- Job: forms the hump over the rear of a robot mower's sealed deck, and the upper wheel arches.
- Datum: ground under the rear axle; x across, y rearward, z up, in mm.
- Tyres: radius 102.5 about z 102.5, from x 152 to 194 on both sides.
- Deck: two seats at (±138.5, 45, 204), each reached by a 3.9 thread-forming screw from below, which enters by 10, its point of 3 included. Between the seats the deck's dome rises to z 224 under this part, out to x ±115 and back to y 72.
- Top shell: overlaps the front of this part, back to about y 96 in the middle. Its two 8.4 bosses end at (±66, 56, 232) and take screws from below.
- Tail panel: meets this part at z 183.5, where its outer face is at about y 128 in the middle.
- Load: when the mower is carried by its tail, 89 N of pull at each deck seat.
- Sun, rain and wet grass; a grille is wanted across the back.
- 60,000 a year.

The part is all skin and stays in the sun, so it is moulded in ASA, which keeps its colour and toughness without paint. The skin is 2.7 mm thick. The arches have an outer radius of about 119, which leaves some 13 mm over the tyre for clods of grass.

A collar follows the top shell's rear edge and tucks under it with 0.4 mm of air, so the joint overlaps and small errors don't show. Two recessed seats take the shell's bosses, with 3 mm of plastic under each for the screw head. The head is 3.2 mm high and clears the deck's dome by 1.8 mm. Two bosses stand on the deck. The screw's point takes 3 of its 10 mm, so at 89 N, 7 mm of full thread sees 89 / (3.14 x 3.9 x 7) = 1.0 MPa. The skin between the shell and deck screws bends more, and a lifting test must prove it.

The grille has 21 fins at 9.4 mm pitch with 20 slots, each 3.6 mm wide. Fins and slots run upright, so the mould forms them without slides.

The part in build123d (millimetres):

```python
"""Rear cover."""

import functools
import math
from build123d import *

WALL = 3
SHELL_WALL = 3.2
DRAFT, SLIGHT = 1, 0.7  # on walls; on ribs and in bores
SIDES = (1, -1)
BOSS_D, PILOT_D, CLEAR_D = 8.4, 2.9, 4.4  # for 3.9 thread-forming screws
SHELL_ROWS = [
    (-495, 160, 104, 155, 142, 125, 150),
    (-435, 190, 114, 186, 167, 140, 172),
    (-375, 214, 122, 209, 184, 150, 188),
    (-315, 231, 127, 225, 195, 158, 199),
    (-255, 241, 130, 234, 203, 162, 208),
    (-195, 247, 132, 239, 208, 164, 213),
    (-135, 250, 133, 242, 210, 163, 217),
    (-75, 251, 134, 244, 209, 160, 219),
    (-15, 251, 135, 245, 207, 158, 220),
    (45, 250, 135, 245, 203, 159, 216),
    (105, 247, 135, 243, 197, 160, 207),
]
HEM_Z = 50
SHELL_TAIL = [(230, -300, 0), (230, -108, 0), (178, -96, 12), (160, -50, 150), (127, 90, 52), (0, 98, 900)]
TAIL_SCREW = (66, 56, 232)  # shell to rear cover
TAIL_ROWS = [(-22, 140, 143), (-8, 136, 144), (6, 136, 146), (20, 143, 148), (34, 152, 148),
             (48, 153, 145), (62, 152, 141), (76, 137, 141), (90, 126, 141), (104, 123, 141), (118, 122, 141)]
ARCH_R, ARCH_X, ARCH_TIP_Y, TAIL_WALL = 119, 188, -38, 2.7
SEAM_Z = 183.5
LOUVRES, LOUVRE_PITCH, LOUVRE_Y = 21, 9.4, (88, 119)
AXLE_Z = 102.5
REAR_WELL = (138.5, 45, 204)  # rear cover to deck


def tan(degrees):
    return math.tan(math.radians(degrees))


def polar(r, degrees):
    return r * math.cos(math.radians(degrees)), r * math.sin(math.radians(degrees))


def both(half):
    """A symmetric outline, or pattern of places, from its +x half."""
    return list(half) + [(-c[0], *c[1:]) for c in half[::-1] if c[0]]


def oblong(w, length, r=0, x=0, y=0):
    return [(x + i * w / 2, y + j * length / 2, r) for i, j in ((-1, -1), (1, -1), (1, 1), (-1, 1))]


def outline(corners, z=0, inset=0, shift=0):
    """A closed wire of lines and arcs through corners (x, y, radius), set in by inset and shifted along Y."""
    if sum(a[0] * b[1] - a[1] * b[0] for a, b in zip(corners, corners[1:] + corners[:1])) < 0:
        corners = corners[::-1]
    points, runs = [Vector(c[0], c[1] + shift, z) for c in corners], []
    for k, p in enumerate(points):
        a, b = (p - points[k - 1]).normalized(), (points[(k + 1) % len(points)] - p).normalized()
        turn = math.atan2(a.cross(b).Z, a.dot(b))
        p += Vector(-a.Y - b.Y, a.X + b.X) * (inset / (1 + a.dot(b)))
        r = max(corners[k][2] - inset * math.copysign(1, turn), 0.3) if corners[k][2] else 0
        reach, rise = r * math.tan(abs(turn) / 2), r / math.cos(turn / 2) - r
        runs.append((p - a * reach, p + (b - a).normalized() * rise, p + b * reach) if r else (p,))
    edges = []
    for run, ahead in zip(runs, runs[1:] + runs[:1]):
        edges += [Edge.make_three_point_arc(*run)] if len(run) > 1 else []
        edges += [Edge.make_line(run[-1], ahead[0])] if (run[-1] - ahead[0]).length > 1e-6 else []
    return Wire(edges)


def drafted(corners, z0, z1, inset=0, draft=DRAFT, at=None, lean=0):
    """An outline extruded from z0 to z1, narrowing toward z1. It has its size at z0, or at the height given."""
    at, way = z0 if at is None else at, math.copysign(1, z1 - z0)
    return Solid.make_loft([outline(corners, z, inset + (z - at) * way * tan(draft), (z - at) * tan(lean)) for z in (z0, z1)], True)


def prism(corners, z0, z1, inset=0):
    return Solid.extrude(Face(outline(corners, z0, inset)), (0, 0, z1 - z0))


def across(corners, x0=-260, x1=260):
    """A side outline (y, z, radius) extruded along X."""
    return Plane.YZ * prism(corners, x0, x1)


def turned(profile, x=0, y=0):
    """A profile (r, z), with a radius at a corner where wanted, revolved about Z."""
    return Pos(x, y) * Solid.revolve(Plane.XZ * Face(outline([(*p, 0)[:3] for p in profile])), 360, Axis.Z)


def post(x, y, z0, z1, d, draft=DRAFT):
    """A round post, d across at its tip z1 and thicker toward its root z0."""
    return turned([(0, z0), (d / 2 + abs(z1 - z0) * tan(draft), z0), (d / 2, z1), (0, z1)], x, y)


def bore(x, y, mouth, floor, d, lead=0.4, draft=SLIGHT):
    """A hole with a lead-in chamfer, d across at its floor; one deeper than a wall has draft."""
    depth = abs(floor - mouth)
    way, r = math.copysign(1, floor - mouth), d / 2 + (depth > WALL) * depth * tan(draft)
    return turned([(0, mouth - way * 0.1), (r + lead + 0.1, mouth - way * 0.1), (r, mouth + way * lead), (d / 2, floor), (0, floor)], x, y)


def cut(shapes):
    add(shapes, mode=Mode.SUBTRACT)


def keep(shape):
    add(shape, mode=Mode.INTERSECT)


def fair(points):
    """A fair curve guided by points."""
    return Edge.make_bspline(points, [0] * 3 + list(range(len(points) - 2)) + [len(points) - 3] * 3, 3)


def set_in(net, wall, square_to):
    """Sections of guide points moved inward by a wall, each in its own plane."""
    out = []
    for i, row in enumerate(net):
        before, after, moved = net[max(i - 1, 0)], net[min(i + 1, len(net) - 1)], []
        for j, p in enumerate(row):
            side = sum(((b - a).normalized() for a, b in zip(row[max(j - 1, 0):j + 1], row[max(j - 1, 0) + 1:j + 2])), Vector())
            flat, true = side.cross(square_to[i]).normalized(), side.cross(after[j] - before[j]).normalized()
            moved.append(p - flat * (wall / abs(flat.dot(true))))
        out.append(moved)
    return out


@functools.cache
def shell_body(wall=0):
    """The top shell's skin as a solid, or what lies a wall inside it."""
    net = []
    for y, crown, xs, zs, xk, zk, hem in SHELL_ROWS:
        dx, dz = xk - xs, zk - zs
        half = [(f * xs, crown - (crown - zs) * f * f) for f in (0, 0.42, 0.8, 1)]
        half += [(xs + f * dx - 0.22 * f * (1 - f) * dz, zs + f * dz + 0.22 * f * (1 - f) * dx) for f in (0.2, 0.55, 0.88)]
        half += [(xk + f * (hem - xk), zk + f * (HEM_Z - zk)) for f in (0, 0.13, 0.55, 1)]
        net.append([Vector(x, y, z) for x, z in both(half[::-1])[::-1]])
    rows = [[Vector(p.X, p.Y, HEM_Z - wall) if k in (0, len(row) - 1) else p for k, p in enumerate(row)] for row in set_in(net, wall, [Vector(0, 1, 0)] * len(net))]
    return Solid.make_loft([Wire([fair(row), Edge.make_line(row[-1], row[0])]) for row in rows])


@functools.cache
def tail_body(wall=0):
    """The hump behind the axle with both wheel arches, or what lies a wall inside it."""
    net, hubs, turns = [], [], []
    for angle, r, flank in TAIL_ROWS:
        rise, spoke = r - ARCH_R, Vector(0, *polar(1, angle))
        half = [(0, r), (50, r - 0.03 * rise), (flank - 46, r - 0.09 * rise), (flank - 17, r - 0.2 * rise), (flank - 4, r - 0.58 * rise),
                (flank + 5, r - 0.95 * rise), (flank + 24, ARCH_R + 0.4), (ARCH_X + 8 + wall, ARCH_R - 0.5)]
        net.append([Vector(x, 0, AXLE_Z) + spoke * h for x, h in both(half[::-1])[::-1]])
        hubs.append(spoke * (50 + wall))
        turns.append(Vector(0, *polar(-1, angle + 90)))
    wires = []
    for row, hub in zip(set_in(net, wall, turns), hubs):
        wires.append(Wire([fair(row), *Wire.make_polygon([row[-1], row[-1] - hub, row[0] - hub, row[0]], False).edges()]))
    return Solid.make_loft(wires)


plan = both([(119, 30, 12), (119, ARCH_TIP_Y, 3), (ARCH_X, ARCH_TIP_Y, 16), (ARCH_X, 150, 0)])
slots = [(k - (LOUVRES - 2) / 2) * LOUVRE_PITCH for k in range(LOUVRES - 1)]
fins = [(k - (LOUVRES - 1) / 2) * LOUVRE_PITCH for k in range(LOUVRES)]
y0, y1 = LOUVRE_Y
tx, ty, tz = TAIL_SCREW
with BuildPart() as collar:
    add(drafted(both(SHELL_TAIL), 205, 255, 2, at=235))
    cut(drafted(both(SHELL_TAIL), 260, 200, 4.3, SLIGHT, at=235))
    keep(across([(8, 200, 0), (120, 200, 0), (120, 260, 0), (14, 260, 0)]))
    keep(shell_body(SHELL_WALL + 0.4))
with BuildPart() as louvres:
    add([drafted(oblong(3.4, y1 - y0 + 4, 1, x, (y0 + y1) / 2), 185, 245, 0, SLIGHT, at=215) for x in fins])
    keep(tail_body(-2.5))
with BuildPart() as cover:
    add(tail_body())
    add([collar.part, louvres.part])
    cut(tail_body(TAIL_WALL))
    keep(drafted(plan, SEAM_Z + 0.15, 260, at=200))
    cut([drafted(oblong(3.6, y1 - y0 - 9, 1.2, x, (y0 + y1) / 2 + 4), 228, 186, 0, SLIGHT, at=210) for x in slots])
    add([post(s * tx, ty, tz + 6, tz - WALL, 14) & tail_body(1) for s in SIDES])  # screw seats
    add([post(x, y, 235, z, BOSS_D, SLIGHT) & tail_body(1.3) for x, y, z in both([REAR_WELL])])
    cut([post(s * tx, ty, 250, tz, 10) for s in SIDES] + [bore(s * tx, ty, tz - WALL, tz + 1, CLEAR_D) for s in SIDES])
    cut([bore(x, y, z, z + 14, PILOT_D) & tail_body(TAIL_WALL + 0.4) for x, y, z in both([REAR_WELL])])

result = cover.part
```
